Inside a sweeper's hood, two upright steel posts, 30 mm square and 570 mm apart between centres, are joined across their top ends by this bar to make a rigid hoop. There are two hoops, so 600 bars are needed a year. One bar carries a sensor mast of 2.5 kg, centred 50 mm in front of its middle; the other carries the lid's hinges, 262 mm either side of the middle, with up to 300 N at each. Under 3 g shocks the mast's foot should move less than 0.5 mm.

The bar has to be stiff in bending and in twist, because the mast stands in front of it. A closed section does both, so it is 30 × 30 × 2 mm square tube in S235, the same width as the posts and easy to weld to them.

It is sawn to 600 mm, which covers both posts to their outer faces: 570 + 30.

The mast's 2.5 kg at 3 g is 75 N. In mid-span that makes 75 × 570 / 4 = 10.7 N m, or 6 MPa, and a sag of about 0.05 mm. The hinge loads act only 23 mm from the posts' centres, so they hardly bend the bar.

One wall has a 4.5 mm hole, 40 mm from an end. Everything else is welded on, so sawing and one drilled hole finish the piece.

The model, in build123d:

```python
"""Top bar."""

from build123d import *

THIN = 2
POST = 30
VENT_D = 4.5
VENT_AT = 40
POST_X = 285
CUT = Mode.SUBTRACT


def front(y):
    """Sketch plane (x, z), facing -y."""
    return Plane.XZ.offset(-y)


def boss(plane, d, depth, at=((0, 0),), mode=Mode.ADD):
    """Extrudes circles."""
    with BuildSketch(plane) as sketch:
        with Locations(*at):
            Circle(d / 2)
    extrude(sketch.sketch, amount=depth, dir=plane.z_dir, mode=mode)


def holes(plane, d, depth, at=((0, 0),)):
    boss(plane, d, depth, at, CUT)


def box_tube(w, h, wall, length):
    """Hollow section along z from 0."""
    with BuildSketch() as section:
        RectangleRounded(w, h, 2 * wall)
        RectangleRounded(w - 2 * wall, h - 2 * wall, wall, mode=CUT)
    extrude(section.sketch, amount=length)


length = 2 * POST_X + POST
size = (POST, POST, THIN)

with BuildPart() as tube:
    box_tube(*size, length)
    holes(front(size[1] / 2), VENT_D, 2 * size[2], [(0, VENT_AT)])  # drain, in the wall that faces down

result = tube.part
```
